- Job: a cross wall in an open-topped hull trough, keeping the two side walls apart behind the track drives.
- Trough: 987.3 mm wide inside, floor at z 204.8 above the ground. The wall joins both sides and the floor.
- Position: front face 150 mm behind the drive axis, which lies at z 355. The reducers' flanges reach 128 mm behind that axis.
- Load: each track pulls up to 11.6 kN, 199 mm outside its reducer's seat. That is 2.3 kN m a side, which pushes the walls inwards here with about 15 kN.
- Cables cross above z 590 and may also need to pass through.
- Water that gets into the trough must run past to the drains.
- 20 a year.

The load is a squeeze between two walls, so a flat plate does the work: 6.35 mm S235, laser cut, with no bends, and welded in. It spans the full 987.3 mm and stands up to z 560, so it backs the walls well above and below the drive axis.

Three windows, 220 × 195 mm, save weight and let cables through. They leave 80 mm bands at top and bottom and 60 mm posts between. At a window the squeeze runs through two bands: 15,000 / (2 × 80 × 6.35) = 15 MPa. The windows' corners are rounded to 60 mm, which shortens the slender part of each band.

Both lower corners are cut off at 25 mm. Water passes there, and the plate clears the weld where floor and side meet.

The model, in build123d:

```python
"""Tub bulkhead. Stands behind the drives and takes the overhung pull of the tracks off the sides; its lower corners let water by."""

import math
from build123d import *

T5 = 4.76
T6 = 6.35
TUB_X = 500
TUB_Z = 200
TUB_IN = TUB_X - T6
BULKHEAD_TOP = 560
CUT = Mode.SUBTRACT


def corner(before, point, after, size):
    """Start, middle and end of a rounded corner; a negative size gives a chamfer, which has no middle."""
    back, on = (before - point).normalized(), (after - point).normalized()
    if size < 0:
        return point - back * size, None, point - on * size
    half = math.radians(back.get_angle(on)) / 2
    reach = size / math.tan(half)
    return point + back * reach, point + (back + on).normalized() * (size / math.sin(half) - size), point + on * reach


def edges_through(points, sizes, closed):
    corners = [corner(points[k - 1], p, points[(k + 1) % len(points)], size) if size else (p, None, p) for k, (p, size) in enumerate(zip(points, sizes))]
    edges = []
    for k, (start, middle, end) in enumerate(corners):
        if middle is not None:
            edges.append(Edge.make_three_point_arc(start, middle, end))
        elif (end - start).length > 1e-6:
            edges.append(Edge.make_line(start, end))
        onward = corners[(k + 1) % len(corners)][0]
        if (closed or k + 1 < len(corners)) and (onward - end).length > 1e-6:
            edges.append(Edge.make_line(end, onward))
    return edges


def outline(points):
    """A face through (u, v) points; a third number rounds that corner, or chamfers it if negative."""
    return Face(Wire(edges_through([Vector(*p[:2]) for p in points], [p[2] if len(p) > 2 else 0 for p in points], True)))


def rectangle(u0, u1, v0, v1, radius=0):
    return [(u0, v0, radius), (u1, v0, radius), (u1, v1, radius), (u0, v1, radius)]


def prism(shapes, axis, start, end, mode=Mode.ADD):
    """Extrudes an outline, or several, along an axis; they are drawn in (y, z), (x, z) or (x, y)."""
    several = isinstance(shapes, list) and not isinstance(shapes[0], tuple)
    plane = {"x": Plane.YZ.offset(start), "y": Plane.XZ.offset(-start), "z": Plane.XY.offset(start)}[axis]
    faces = [plane * (shape if isinstance(shape, Face) else outline(shape)) for shape in (shapes if several else [shapes])]
    way = Vector(*(float(axis == name) for name in "xyz")) * math.copysign(1, end - start)
    extrude(faces, amount=abs(end - start), dir=way, mode=mode)


low = TUB_Z + T5
with BuildPart() as part:
    prism([(-TUB_IN, low, -25), (TUB_IN, low, -25), (TUB_IN, BULKHEAD_TOP), (-TUB_IN, BULKHEAD_TOP)], "y", 0, T6)
    prism([rectangle(x - 110, x + 110, low + 80, BULKHEAD_TOP - 80, 60) for x in (-280, 0, 280)], "y", 0, T6, CUT)

result = part.part
```
